- Joins a seat belt to a bolt and turns toward the pull.
- Belt: webbing 45 mm wide and 2 mm thick, looped round the tab's outer bar and set by a slide.
- Bolt: M8, the datum. The belt pulls straight away from it.
- Two of the tabs sit midway in a 25 mm gap between arm plates, with a spacer on each face, 13 mm in diameter and 11 mm long. The plates end 14 mm beyond the bolt. The other two lie against the sawn end of a bar, 25 × 20 mm.
- Pull: 1,030 N.
- Handled daily, indoors, by hands and bare webbing.
- Quantity: 4 a year.

The narrow bar that the webbing pulls on decides this piece. The slot is 48 × 7 mm, so 45 mm webbing lies flat in it. With a bar 9 mm wide in 3 mm sheet, taken as simply supported, the stress is (1,030 × 48/8)/40.5 = 153 MPa. Stainless 304 yields at about 205, needs no coating that webbing could wear off, and keeps a smooth edge. The tabs are laser-cut and then tumbled, so that no edge chafes the belt.

The head is 60 mm wide, which leaves 6 mm beside the slot, and its corners have a 6 mm radius. It begins 22 mm from the bolt, outside the arm plates, and ends at 46 mm.

From the head the sides run in to a 12 mm radius round the 9 mm bolt hole. The 15 × 3 mm left there sees only 23 MPa, and the small root lets the tab swing into line with the belt.

CAD program (build123d, mm):

```python
"""Strap tab. Joins a strap, which pulls along x, to an M8 bolt."""

from math import acos, atan2, cos, degrees, hypot, radians, sin
from build123d import *

def sind(angle):
    return sin(radians(angle))


def cosd(angle):
    return cos(radians(angle))


def polar(radius, angle):
    return radius * cosd(angle), radius * sind(angle)


M8_HOLE = 9
ANCHOR_T = 3
ANCHOR_W = 60
ANCHOR_BAR = 9
ANCHOR_CORNER = 6
ANCHOR_SLOT = (48, 7, 1.5)
TAB_L = 46
TAB_HEAD = 24
TAB_ROOT_R = 12


def corner_near(sketch, x, y):
    return sketch.vertices().sort_by_distance((x, y, 0))[0]


shoulder = (TAB_L - TAB_HEAD, ANCHOR_W / 2)
touch = degrees(atan2(shoulder[1], shoulder[0]) + acos(TAB_ROOT_R / hypot(*shoulder)))
corners = [shoulder, (TAB_L, ANCHOR_W / 2), (TAB_L, -ANCHOR_W / 2), (shoulder[0], -ANCHOR_W / 2)]
with BuildPart() as tab:
    with BuildSketch() as outline:
        with BuildLine():
            Polyline(polar(TAB_ROOT_R, touch), *corners, polar(TAB_ROOT_R, -touch))
            ThreePointArc(polar(TAB_ROOT_R, -touch), (-TAB_ROOT_R, 0), polar(TAB_ROOT_R, touch))
        make_face()
        fillet([corner_near(outline, *p) for p in corners], ANCHOR_CORNER)
        Circle(M8_HOLE / 2, mode=Mode.SUBTRACT)
        with Locations((TAB_L - ANCHOR_BAR - ANCHOR_SLOT[1] / 2, 0)):  # for 45 mm webbing
            RectangleRounded(*ANCHOR_SLOT, rotation=90, mode=Mode.SUBTRACT)
    extrude(amount=ANCHOR_T, dir=(0, 0, 1))

result = tab.part
```
